Carries the left drive of a small tracked robot. Datum, in mm: x outward from the middle plane, y rearward, z above the floor.

- Motor: face at x 15.5, axis y 15.47, z 32.62; 4 mm pilot, M1.6 threads 4.5 either side in y.
- Output shaft at (15, 12.5) in a 3 × 6 × 4 bush from x 14.
- Two gear pins, 1.5 × 12: from x 3.9 at (16.86, 24.74), from x 5.6 at (11.2, 19.08). Gears up to 12.5 across.
- Idler pin at (−15, 12.5): 3 mm tail, 8 long, shoulder at x 18.8.
- Wheels: hubs from x 19, rims from x 16.8 with 9.5 inner radius. Track from x 16.5, top at z 25.
- Gear cover meets it at x 4.9.
- Chassis seats at z 22 and belly cover seats at z 12, both at x 10.4, y −23 and 28.5.
- Lower shell: inner radius 45.2 about y 0, z 41.7; near its front rim 44.5 about its own axis, which leans 15° forward.
- Chassis deck from z 26, open for the gears from x 2.7 to 16 and y 7 to 25.2, and over the track from y 8.8 to 25. Belly cover's inner face at about z 6 under the output gear.
- Load: 26 N up at each wheel, x 21. Indoors, hair about.
- 100,000 a year.

Five axes have to keep their distances, so one moulding holds them all; only the output shaft's inner end is held by the cover, where the gear pins' free ends stand with 0.1 mm of play. Glass-filled nylon, PA6-GF30, is stiff enough for that, and it bears the bush's oil.

A 1.5 mm plate stands between gears and track. From it a wall of about 1.1 mm runs round the gears up to the cover and, with the belly cover below, is to keep hair out. Under the output gear a window 7 mm wide takes off the feather edge in which the wall would run out. A window of 9.6 mm, centred 0.6 mm further to the rear, would leave the wall's rear end 0.6 to 1.4 mm above the belly cover; with 7 mm both ends reach down to 0.25 mm above its inner face, whose curve they follow. The gear cover's lower edge stands 0.4 to 0.7 mm above that face and lets hair in. Its designer is asked to bring it down by 0.2 to 0.4 mm, to the same 0.25 mm. That stops tufts; a single hair can still get through. Two moulded 1.5 mm dowels locate the cover before its screws go in.

The plate's arc has a radius of 41.7 mm, so that its upper front corner clears the lower shell by 0.35 mm. An arc of 42 mm would leave only 0.06 mm, less than the two mouldings vary.

The bush is pressed in by 0.03 mm against a shoulder at x 18. The idler pin's socket is the full 8 mm deep. With 26 N acting 6.2 mm from its middle, the pressure peaks at 26 / 24 + 6 × 161 / (3 × 8²) = 6 MPa.

Behind the first gear pin only 0.3 mm of nylon is left. At about 70 MPa in shear it gives way at π × 1.5 × 0.3 × 70 = 100 N, and pressing the pin in can take more. So the press has stops that leave the two pins' free ends at x 3.9 and 5.6; the floor of the hole can't serve as one. A standard pin may be up to 12.5 mm long and would break through all the same, so the gear pins are ordered at 11.8 ± 0.1 mm. They end 0.1 to 0.3 mm short of the floors.

The bosses for bush and second gear pin reach into the hollow wheel, which saves width. A shelf, 1.5 mm thick at its root and 1 mm at its end, roofs the track under the motor. Lugs at both ends take a 2 mm screw from above and one from below.

The part in CadQuery (millimetres):

```python
"""Left side frame."""

import math
import cadquery as cq

BALL_R = 47.5
BALL_Z = 41.7
DRAFT = 1.0
BELLY_X, BELLY_WALL = 15.5, 1.2
BELLY_ROWS = ((-36, 9.6, 12.4), (-24, 7.0, 8.8), (-12, 5.7, 6.5), (0, 4.9, 5.3), (12, 4.6, 4.8), (24, 5.4, 6.2), (36, 9.8, 12.6))  # y, keel, edge
AXLE_Y, AXLE_Z = 15, 12.5
MODULE = 0.4
SHIFT = 0.35
PINION_TEETH, CLUSTER_TEETH, OUTPUT_TEETH = 10, 30, 28
CLUSTER_L = 5.3
TRAIN_BEARINGS = (120, 45, 100)  # from each gear to the next faster one, degrees up from the rear
FIRST_CLUSTER_X = 5.7
GEAR_PIN_D = 1.5
GEAR_PIN_L = 12
GEAR_PIN_XS = (3.9, 5.6)
GEAR_PIN_PRESS = 0.015
GEAR_ROOM, CASE_WALL = 0.5, 1.1
SHAFT_D = 3
OUTER_BUSH = (3, 6, 4)
BUSH_PRESS = 0.03
KNURLED_PRESS = 0.035
LEAD_IN = 0.3
HUB_X = 19
HUB_D = 6.2
IDLER_TAIL_D = 3
IDLER_TAIL_L = 8
END_PLAY = 0.2
MOTOR_PILOT_D = 4
MOTOR_SCREW_SPAN = 9
FRAME_X0, FRAME_X1, COVER_X0, COVER_X1 = 14, BELLY_X, 3.6, 4.9
FRAME_ARC_R = 41.7  # clears the lower shell by 0.35
MOTOR_SCREW_X = FRAME_X0 + 0.3
COVER_SCREWS = ((6.7, 11.9), (21.6, 17.6))
DOWELS = ((9.2, 27.1), (22.9, 14.4))
DOWEL_D = 1.5
DOWEL_EAR_D = 3.2
LOCATING_PLAY = 0.04
CORNER_X, CORNER_YS, CORNER_D, CORNER_Z0, CORNER_Z1 = 10.4, (-23, 28.5), 4, 12, 22
SHELF_Y0, SHELF_Y1 = 9, 24.8
PLATE = 1.3
DECK_Z, DECK_T, DECK_R = 26, 1.8, 41.5
BIG_PILOT = 1.6
SMALL_PILOT = 1.35
PILOT_DEPTH = 5.4
MOTOR_SCREW = 1.6
SIDES = (1, -1)


def step(point, distance, bearing):
    return point[0] + distance * math.cos(math.radians(bearing)), point[1] + distance * math.sin(math.radians(bearing))


def tip_radius(teeth):
    return MODULE * (teeth / 2 + 1 + (SHIFT if teeth == PINION_TEETH else -SHIFT))


AXLE, IDLER = (AXLE_Y, AXLE_Z), (-AXLE_Y, AXLE_Z)
SECOND_AXIS = step(AXLE, MODULE * (OUTPUT_TEETH + PINION_TEETH) / 2, TRAIN_BEARINGS[0])
FIRST_AXIS = step(SECOND_AXIS, MODULE * (CLUSTER_TEETH + PINION_TEETH) / 2, TRAIN_BEARINGS[1])
MOTOR_AXIS = step(FIRST_AXIS, MODULE * (CLUSTER_TEETH + PINION_TEETH) / 2, TRAIN_BEARINGS[2])
MOTOR_SCREWS = [(MOTOR_AXIS[0] + s * MOTOR_SCREW_SPAN / 2, MOTOR_AXIS[1]) for s in SIDES]
GEAR_PINS = (FIRST_AXIS, SECOND_AXIS)
GEAR_POCKETS = ((AXLE, OUTPUT_TEETH), (SECOND_AXIS, CLUSTER_TEETH), (FIRST_AXIS, CLUSTER_TEETH))
DECK_TOP = DECK_Z + DECK_T
ORIGIN = [(0, 0)]


def post(plane, spots, d, root, tip, draft=DRAFT):
    """Round bosses or cored holes along the plane's normal: d across at the tip, wider toward the root."""
    if not draft:
        return cq.Workplane(plane).workplane(offset=root).pushPoints(spots).circle(d / 2).extrude(tip - root)
    wide = d / 2 + abs(tip - root) * math.tan(math.radians(draft))
    cone = cq.Solid.makeCone(wide, d / 2, abs(tip - root), cq.Vector(0, 0, root), cq.Vector(0, 0, tip - root))
    return cq.Workplane(plane).pushPoints(spots).eachpoint(lambda spot: cone.moved(spot), useLocalCoordinates=True).combine()


def hole(plane, spots, d, start, end):
    return post(plane, spots, d, start, end, 0)


def lead_in(plane, spots, d, mouth, way):
    """Chamfers the mouths of holes that run along the normal (1) or against it (-1)."""
    return post(plane, spots, d - 0.2, mouth, mouth + way * (LEAD_IN + 0.1), 45)


def pilot(plane, spots, d, mouth, way, depth=PILOT_DEPTH):
    """Cored holes for thread-forming screws, d across at half their depth, running along the normal (1) or against it (-1)."""
    return post(plane, spots, d - 0.05, mouth, mouth + way * depth, 0.5).union(lead_in(plane, spots, d, mouth, way))


def pad(plane, spots, size, root, tip, draft=DRAFT):
    """Rectangular ribs, walls or windows along the plane's normal: size at the tip, wider toward the root."""
    more = 2 * abs(tip - root) * math.tan(math.radians(draft))
    block = cq.Workplane("XY").workplane(offset=root).rect(size[0] + more, size[1] + more)
    if draft:
        block = block.workplane(offset=tip - root).rect(*size).loft(ruled=True)
    else:
        block = block.extrude(tip - root)
    solid = block.val()
    return cq.Workplane(plane).pushPoints(spots).eachpoint(lambda spot: solid.moved(spot), useLocalCoordinates=True).combine()


def gear_case(wall, root, tip, draft=DRAFT):
    """The three gear pockets and the motor's, grown by wall."""
    width = 6.4 + 2 * wall + 2 * abs(tip - root) * math.tan(math.radians(draft))
    case = (
        cq.Workplane("YZ", origin=(root, 0, 0))
        .center(*MOTOR_AXIS)
        .slot2D(MOTOR_SCREW_SPAN - 2.4 + width, width)
        .extrude(tip - root, taper=draft)
    )
    for centre, teeth in GEAR_POCKETS:
        case = case.union(post("YZ", [centre], 2 * (tip_radius(teeth) + GEAR_ROOM + wall), root, tip, draft))
    return case


def belly_room():
    """What the belly cover takes up, and 0.25 above its inner face: a loft through shallow arcs from track to track."""
    x, sections = BELLY_X + 1, []
    for y, keel, edge in BELLY_ROWS:
        middle = keel + BELLY_WALL + 0.25
        rim = middle + (edge - keel) * (x / BELLY_X) ** 2
        section = (
            cq.Workplane("XZ", origin=(0, y, 0))
            .moveTo(-x, rim)
            .threePointArc((0, middle), (x, rim))
            .lineTo(x, -5)
            .lineTo(-x, -5)
            .close()
        )
        sections.append(section.val())
    return cq.Workplane(obj=cq.Solid.makeLoft(sections))


# roofs the track under the motor
shelf = pad(
    "YZ", [((SHELF_Y0 + SHELF_Y1) / 2, DECK_Z + PLATE / 2)], (SHELF_Y1 - SHELF_Y0 - 0.4, 1), FRAME_X0, DECK_R, 0.5
).intersect(post("XY", ORIGIN, 2 * DECK_R, DECK_Z - 1, DECK_TOP + 1, 0))

half_chord = math.sqrt(FRAME_ARC_R**2 - (BALL_Z - DECK_Z) ** 2)
frame = (
    cq.Workplane("YZ", origin=(FRAME_X0, 0, 0))
    .moveTo(-half_chord, DECK_Z)
    .threePointArc((0, BALL_Z - FRAME_ARC_R), (half_chord, DECK_Z))
    .close()
    .extrude(FRAME_X1 - FRAME_X0)
    .union(gear_case(CASE_WALL, FRAME_X1, COVER_X1))
    .union(post("YZ", COVER_SCREWS, 3.6, FRAME_X0, COVER_X1))
    .union(post("YZ", DOWELS, DOWEL_EAR_D - 0.4, FRAME_X1, COVER_X1))
    .cut(gear_case(0, COVER_X1, FRAME_X0))
    .cut(pad("YZ", [(AXLE_Y, AXLE_Z / 2)], (7, 6), COVER_X1, FRAME_X0))  # takes off the wall's feather edge; the belly cover closes the case here
    .cut(belly_room())
    .union(shelf)
)

# they locate the cover before its screws go in
dowels = post("YZ", DOWELS, DOWEL_D, COVER_X1, COVER_X0, 0).faces("<X").edges().chamfer(LEAD_IN)
frame = frame.union(dowels)

# screwed to the chassis above and to the belly cover below
corners = [(CORNER_X, y) for y in CORNER_YS]
lugs = (
    post("XY", corners, CORNER_D, CORNER_Z0, CORNER_Z1, 0)
    .union(pad("YZ", [(y, (CORNER_Z0 + CORNER_Z1) / 2) for y in CORNER_YS], (CORNER_D, CORNER_Z1 - CORNER_Z0), FRAME_X1, CORNER_X))
    .intersect(pad("XY", ORIGIN, (2 * BALL_R, 2 * BALL_R), CORNER_Z0, CORNER_Z1, 0))
)
frame = (
    frame.union(lugs)
    .cut(pilot("XY", corners, BIG_PILOT, CORNER_Z0, 1))
    .cut(pilot("XY", corners, BIG_PILOT, CORNER_Z1, -1))
)

web_plane = cq.Plane(origin=(0, *SECOND_AXIS), xDir=(0, *step((0, 0), 1, TRAIN_BEARINGS[0])), normal=(1, 0, 0))
frame = (
    frame.union(post("YZ", [AXLE], OUTER_BUSH[1] + 2.4, FRAME_X1, HUB_X - END_PLAY))
    .union(post("YZ", [SECOND_AXIS], 3, FRAME_X1, GEAR_PIN_XS[1] + GEAR_PIN_L + 0.9))  # inside the wheel's dish, tied to the bush's boss
    .union(pad(web_plane, [(-2.4, 0)], (3, 1.2), FRAME_X1, GEAR_PIN_XS[1] + GEAR_PIN_L))
    .cut(hole("YZ", [AXLE], OUTER_BUSH[1] - BUSH_PRESS, FRAME_X0, FRAME_X0 + OUTER_BUSH[2]))  # the bush is captive between this shoulder and the output gear
    .cut(lead_in("YZ", [AXLE], OUTER_BUSH[1] - BUSH_PRESS, FRAME_X0, 1))
    .cut(hole("YZ", [AXLE], SHAFT_D + 0.6, FRAME_X0, HUB_X))
)

socket_end = HUB_X - END_PLAY - IDLER_TAIL_L
frame = (
    frame.union(post("YZ", [IDLER], HUB_D, FRAME_X1, HUB_X - END_PLAY))
    .union(post("YZ", [IDLER], HUB_D + 1.2, FRAME_X1, FRAME_X1 + 0.9))
    .union(post("YZ", [IDLER], HUB_D, FRAME_X0, socket_end))
    .cut(hole("YZ", [IDLER], IDLER_TAIL_D - KNURLED_PRESS, socket_end, HUB_X))
    .cut(lead_in("YZ", [IDLER], IDLER_TAIL_D, HUB_X - END_PLAY, -1))
)

first_seat = FIRST_CLUSTER_X + CLUSTER_L + END_PLAY
frame = (
    frame.union(post("YZ", [FIRST_AXIS], 3.6, FRAME_X0, first_seat))
    .union(post("YZ", [FIRST_AXIS], 3.6, FRAME_X1, FRAME_X1 + 0.7, 0))
)
for axis, start, mouth in zip(GEAR_PINS, GEAR_PIN_XS, (first_seat, FRAME_X0)):  # stops on the press keep the pins, 11.8 long, off the floors of their holes
    frame = (
        frame.cut(hole("YZ", [axis], GEAR_PIN_D - GEAR_PIN_PRESS, mouth, start + GEAR_PIN_L))
        .cut(lead_in("YZ", [axis], GEAR_PIN_D, mouth, 1))
    )

frame = (
    frame.cut(pilot("YZ", COVER_SCREWS, SMALL_PILOT, COVER_X1, 1))
    .cut(hole("YZ", [MOTOR_AXIS], MOTOR_PILOT_D + LOCATING_PLAY, FRAME_X0, FRAME_X1))
    .cut(lead_in("YZ", [MOTOR_AXIS], MOTOR_PILOT_D + LOCATING_PLAY, FRAME_X1, -1))
    .cut(hole("YZ", MOTOR_SCREWS, 1.8, FRAME_X0, FRAME_X1))
    .cut(hole("YZ", MOTOR_SCREWS, 2 * MOTOR_SCREW + 0.3, FRAME_X0, MOTOR_SCREW_X))
)

result = frame
```
